A small robot needs a guard in the middle of its front and rear, where it may run into a post.

- It mounts on an upright plate with two 6.6 mm holes, 110 mm apart and 78 mm above the floor. Screws come from behind the plate, and washers 1.6 mm thick and 18 across lie in front of it.
- The body overhangs the plate by up to 24 mm, the tyres by 56. The guard must stand ahead of the body but not of the tyres.
- At the rear, a hand reaches between the holes for two 12 mm ball handles, whose centres are 74 mm above the floor.
- Load: the robot pushing against a post with 540 N at the middle.
- Wet floors, knocks, scraped paint.
- Ten a year.

Scraped paint on a wet floor would rust plain steel, so the bar is 304. A bent rod needs no welding: 10 mm round, with four bends of 10 mm radius on its centre line.

The legs leave the washers straight, then climb 27 mm while they run out, and join in a cross piece 105 mm above the floor. Its underside is at 100 and the balls' tops at 80, so fingers get in between. The front of the bar stands 46 mm ahead of the plate: past the body's 24, behind the tyres' 56.

With 540 N at the middle of the 110 mm span, and the ends taken as merely supported, the rod sees 540 × 110/4 = 14.9 N m, or 151 MPa. At each foot 270 N on the 27 mm rise gives 7.3 N m, and the section around the M6 thread sees 85 MPa. Both are below the 205 MPa yield. The threads run 10 mm into the ends, so no nut shows in front.

CAD program (CadQuery, mm):

```python
"""Loop bar. y points away from the plate, z up; the origin is midway between the feet, on the washers' front faces, 78 above the floor.

LOOP_KNEE and LOOP_TOP give distances ahead of the robot's middle; heights in the constants are above the floor.
"""

import math
import cadquery as cq

AXLE_Y = 325
SIDES = (-1, 1)
BLOCK_S = 80
PLATE_T = 4
LOOP_D, LOOP_X, LOOP_Z, LOOP_R, LOOP_KNEE, LOOP_TOP, LOOP_WASHER, LOOP_TAP = 10, 55, 78, 10, 394, (410, 105), 1.6, 10
COARSE = {3: 0.5, 4: 0.7, 5: 0.8, 6: 1, 8: 1.25, 10: 1.5}


def mirrored(rows):
    """The whole outline from its right half."""
    return rows + [(-r[0], *r[1:]) for r in rows[::-1] if r[0]]


def tapped(size, thread, depth):
    """The cutter for a tapped hole along y, with its thread at the major diameter and its point; size is a metric coarse thread's diameter."""
    d = size - COARSE[size]
    return (
        cq.Workplane("XY")
        .polyline([(0, 0), (size / 2, 0), (size / 2, thread), (d / 2, thread), (d / 2, depth), (0, depth + 0.3 * d)])
        .close()
        .revolve(360, (0, 0), (0, 1))
    )


def bent_tube(points, radius, d):
    """Round stock along straights that are joined by bends."""
    points = [cq.Vector(*p) for p in points]
    edges, start = [], points[0]
    for a, b, c in zip(points, points[1:], points[2:]):
        m, n = (b - a).normalized(), (c - b).normalized()
        t = radius * math.tan(m.getAngle(n) / 2)
        edges.append(cq.Edge.makeLine(start, b - m * t))
        edges.append(cq.Edge.makeTangentArc(b - m * t, m, b + n * t))
        start = b + n * t
    edges.append(cq.Edge.makeLine(start, points[-1]))
    path = cq.Wire.assembleEdges(edges)
    return cq.Workplane(cq.Plane(origin=points[0], normal=points[1] - points[0])).circle(d / 2).sweep(path)


LOOP_FOOT = AXLE_Y + BLOCK_S / 2 + PLATE_T + LOOP_WASHER
LOOP_LINE = mirrored([(LOOP_X, 0, 0), (LOOP_X, LOOP_KNEE - LOOP_FOOT, 0), (LOOP_X, LOOP_TOP[0] - LOOP_FOOT, LOOP_TOP[1] - LOOP_Z)])

bar = bent_tube(LOOP_LINE, LOOP_R, LOOP_D)
for side in SIDES:
    bar = bar.cut(tapped(6, LOOP_TAP, LOOP_TAP + 2).translate((side * LOOP_X, 0, 0)))

result = bar
```
